This part joins a powered hand's palm plate to its wrist and houses the gear that swings the thumb. 300 a year, used dry, -10 to 45 °C.

Datum: centre of the palm's base; x across, y to the palm side, z to the fingers.
- Wrist flange below, face at z 1: Ø20 recess, M3 threads on a 30 mm circle at 65, 115, 245 and 295°. Wires pass at (0, -8.4) in a Ø8 lining.
- Palm plate, front face at y 2.5, held by M3 screws at x -7 and 7.8, z 20 and 29.
- Thumb axis along z at (-17.5, 11.5): wheel Ø13.5 × 4 at z 9, bushes Ø8.5 above and Ø6 below. Over the upper bush turn the thumb's swivel, with a hub Ø10 up to z 22.5, and its hood, Ø12.6 from there to z 33.5.
- Worm along x at y 1.9, z 9. Motor Ø10, face at x -8.2, on a flange Ø11.16. The worm's far bush is threaded M6 × 0.75; its near bearing is a ring Ø8.98 × 1.5 next to the flange.
- The swinging thumb must stop against a face at y 8, z 16 to 22. The palm shell has a window there, x -24.4 to -9.6 and z 14.3 to 33.7, which this part fills.
- Loads: 200 N toward -y at z 101, from a bag carried on the fingers; 167 N worm thrust.

Gear centres and the bag's load path meet here, so I mill everything from one piece of 7075-T6.

The foot is 4.7 mm thick, with a pilot boss for the flange. From it rises a barrel bored Ø11.2, which takes the motor's flange and clears the motor. A cross screw holds that flange and passes the worm's thrust toward the motor into the block; the threaded bush takes the thrust the other way.

The wheel sits in a slot 4.5 mm high, open to the palm side. It slides in there before its shaft comes down through the two bush seats.

The upright flange in front of the palm plate is 4.1 mm thick. Alone it would see 200 N × 85 mm = 17 N m on 26.6 × 4.1² / 6 = 75 mm³, about 230 MPa. A buttress at one side and the apron at the other stiffen it. The apron's front face, at y 8, is also the thumb's stop at both ends of its swing.

CAD program (FreeCAD, mm):

```python
"""Wrist block."""

import math
import FreeCAD as App
import Part
from FreeCAD import Vector

CLEAR = {1.6: 1.8, 2: 2.2, 2.5: 2.7, 3: 3.4}
SINK = 2.24  # ISO 10642 head, in diameters
LEAD_IN = 0.3
PLAY = 0.1
PRINT_PLAY = 0.3
SWING_AT = (-17.5, 11.5)
HOOD_R = 6.3
SWIVEL_Z = (16.3, 22.5)
SWIVEL_R = 5
MODULE = 0.6
WHEEL_TEETH = 20
WHEEL_D = 13.5
WORM_R = 3.6
WORM_Y, WORM_Z = SWING_AT[1] - WORM_R - MODULE * WHEEL_TEETH / 2, 9
WORM_BORE = 9
WORM_BUSH_D = 6
SWING_MOTOR_X = -8.2
FLANGE_D = 11.2
FLANGE_T = 3.3
FOOT_BUSH_D, SWING_BUSH_D, LUG_RADII = 6, 8.5, (4.2, 5.7)
CLUTCH_D = 2 * SWIVEL_R
BLOCK_X, BLOCK_Y, BLOCK_Z, BLOCK_R = (-24.2, 12), 16.8, (1, 5.7, 14.3, 16), 2.1
BARREL_Y, BARREL_CROWN, GEARBOX_Y, WHEEL_ROOM, WHEEL_FLOOR = (-6, 10.5), -1.4, -3.8, (6.65, 11.15), 5.7
GEARBOX_X, GEARBOX_WALL, GEARBOX_FLOOR = SWING_AT[0] + 6.9, 3, WORM_Z - WORM_BORE / 2 - 0.9
WHEEL_WALL = SWING_AT[0] + WHEEL_D / 2 + 1.3  # the wheel clears the cutter's radius
WIRE_WAY = (0, -8.4)
WIRE_SEAT = 8
WIRE_RECESS, WIRE_RECESS_Z = 9, 2
CHASSIS_T, CHASSIS_FLANGE, BLOCK_SCREWS = 2.5, (6.6, 33.5), [(x, z) for x in (-7, 7.8) for z in (20, 29)]
BUTTRESS_X, BUTTRESS_TOP = (10.5, 16), 28  # the barrel runs on under a buttress, which backs the flange inside the palm's heel
WRIST_PCD, WRIST_SCREW_ANGLES, PILOT = 30, (65, 115, 245, 295), 20
PALM_FACE = 8
X, Y, Z = Vector(1, 0, 0), Vector(0, 1, 0), Vector(0, 0, 1)
FAR = 120


def polar(radius, angle):
    return radius * math.cos(math.radians(angle)), radius * math.sin(math.radians(angle))


def joined(bends):
    """A face whose corners are arcs (start, middle, end), joined by lines; a sharp corner has all three points in one."""
    edges = []
    for (start, middle, end), (after, _, _) in zip(bends, bends[1:] + bends[:1]):
        if (end - start).Length > 1e-6:
            edges.append(Part.Arc(start, middle, end).toShape())
        edges.append(Part.LineSegment(end, after).toShape())
    return Part.Face(Part.Wire(edges))


def outline(z, *corners):
    """A polygon; a third number rounds that corner."""
    points = [Vector(c[0], c[1], z) for c in corners]
    bends = []
    for i, (point, corner) in enumerate(zip(points, corners)):
        if len(corner) > 2:
            radius = corner[2]
            back = (points[i - 1] - point).normalize()
            ahead = (points[(i + 1) % len(points)] - point).normalize()
            half = back.getAngle(ahead) / 2
            inward = (back + ahead).normalize()
            reach = radius / math.tan(half)
            bends.append((point + back * reach, point + inward * (radius / math.sin(half) - radius), point + ahead * reach))
        else:
            bends.append((point, point, point))
    return joined(bends)


def lobed(z, *circles):
    """The outline of a band laid anticlockwise round circles (u, v, radius); a radius of 0 is a corner."""
    normals = []
    for (u, v, r), (u2, v2, r2) in zip(circles, circles[1:] + circles[:1]):
        normals.append(math.degrees(math.atan2(v2 - v, u2 - u) - math.acos((r - r2) / math.hypot(u2 - u, v2 - v))))
    bends = []
    for i, (u, v, r) in enumerate(circles):
        start, sweep = normals[i - 1], (normals[i] - normals[i - 1]) % 360
        bends.append(tuple(Vector(u, v, z) + Vector(*polar(r, angle)) for angle in (start, start + sweep / 2, start + sweep)))
    return joined(bends)


def brick(xs, ys, zs):
    """A box between two values on each axis."""
    return Part.makeBox(xs[1] - xs[0], ys[1] - ys[0], zs[1] - zs[0], Vector(xs[0], ys[0], zs[0]))


def boss(at, way, d, length):
    return Part.makeCylinder(d / 2, length, Vector(*at), way)


def hole(at, way, d, depth=FAR):
    return boss(at, way, d, depth)


def cross_hole(at, d):
    return hole((-FAR / 2, *at), X, d)


def countersunk(at, way, d, depth):
    head = Part.makeCone(SINK * d / 2, 0, SINK * d / 2, Vector(*at), way)
    return hole(at, way, CLEAR[d], depth).fuse(head)


def lead_in(at, way, d, size=LEAD_IN):
    return Part.makeCone(d / 2 + size, d / 2 - size, 2 * size, Vector(*at), way)


WRIST_SCREWS = [polar(WRIST_PCD / 2, angle) for angle in WRIST_SCREW_ANGLES]
FLANGE_SCREW = (SWING_MOTOR_X - FLANGE_T / 2, BARREL_Y[0], WORM_Z)


def gear_case(z, lug):
    x, y = SWING_AT
    return lobed(z, (BLOCK_X[0], GEARBOX_Y + 2, 0), (BLOCK_X[0] + 1, GEARBOX_Y, 0), (FLANGE_SCREW[0] - 3, BARREL_Y[0], 0), (GEARBOX_X, BARREL_Y[0], 0),
                 (GEARBOX_X, min(y + lug, BLOCK_Y), 0), (x, y, lug), (BLOCK_X[0], PALM_FACE if z > WHEEL_ROOM[0] else WHEEL_FLOOR, 0))


foot, step, deck, top = BLOCK_Z
x, y = SWING_AT
inner = GEARBOX_X

base = outline(foot, (inner, -BLOCK_Y, 4), (BLOCK_X[1], -BLOCK_Y, 4), (BLOCK_X[1], BLOCK_Y, 4), (inner, BLOCK_Y))
solids = [
    base.extrude(Z * (step - foot)),
    boss((0, 0, foot), -Z, PILOT - 0.04, 1),
    brick((inner, BUTTRESS_X[1]), BARREL_Y, (foot, deck)),
]
face, (side, end) = CHASSIS_FLANGE[0], BUTTRESS_X
crown = outline(deck, (inner - 3, face), (inner - 3, CHASSIS_T), (inner, CHASSIS_T, BLOCK_R), (inner, BARREL_CROWN), (end, BARREL_CROWN), (end, face))
flange = outline(deck, (inner, CHASSIS_T), (end, CHASSIS_T), (end, face), (inner + 1, face, BLOCK_R), (inner, face + 1))
buttress = outline(deck, (side - 3, CHASSIS_T), (end, CHASSIS_T), (end, BARREL_Y[1]), (side, BARREL_Y[1]), (side, face, BLOCK_R), (side - 3, face))
for profile, height in ((crown, top), (flange, CHASSIS_FLANGE[1]), (buttress, BUTTRESS_TOP)):
    solids.append(profile.extrude(Z * (height - deck)))
solids += [
    gear_case(GEARBOX_FLOOR, LUG_RADII[0]).extrude(Z * (deck - GEARBOX_FLOOR)),
    gear_case(WHEEL_ROOM[1], LUG_RADII[1]).extrude(Z * (deck - WHEEL_ROOM[1])),
    brick((BLOCK_X[0], inner), (CHASSIS_T, PALM_FACE), (deck, CHASSIS_FLANGE[1])),  # the apron stops the swing, and closes the palm behind the swivel
]
block = solids[0].multiFuse(solids[1:]).removeSplitter()

cuts = [
    hole((x, y, deck), Z, CLUTCH_D + 6 * PLAY),
    hole((x, y, SWIVEL_Z[1] - PRINT_PLAY), Z, 2 * (HOOD_R + PRINT_PLAY)),
    brick((-FAR, WHEEL_WALL), (WHEEL_FLOOR, FAR), WHEEL_ROOM),
    hole((x, y, WORM_Z), Z, SWING_BUSH_D),
    lead_in((x, y, deck), -Z, SWING_BUSH_D),
    hole((x, y, WORM_Z), -Z, FOOT_BUSH_D),
    hole((SWING_MOTOR_X - FLANGE_T - 2 * PLAY, WORM_Y, WORM_Z), X, FLANGE_D),
    hole((BLOCK_X[0] + GEARBOX_WALL, WORM_Y, WORM_Z), X, WORM_BORE),
    cross_hole((WORM_Y, WORM_Z), WORM_BUSH_D),
    countersunk(FLANGE_SCREW, Y, 2, WORM_Y - BARREL_Y[0]),
    hole(WIRE_WAY, Z, WIRE_SEAT),
    hole(WIRE_WAY, Z, WIRE_RECESS, WIRE_RECESS_Z),
]
for at in WRIST_SCREWS:
    cuts.append(hole(at, Z, CLEAR[3]))
for x, z in BLOCK_SCREWS:
    cuts.append(hole((x, 0, z), Y, 3))
for tool in cuts:
    block = block.cut(tool)

result = block.removeSplitter()
Part.show(result)
```
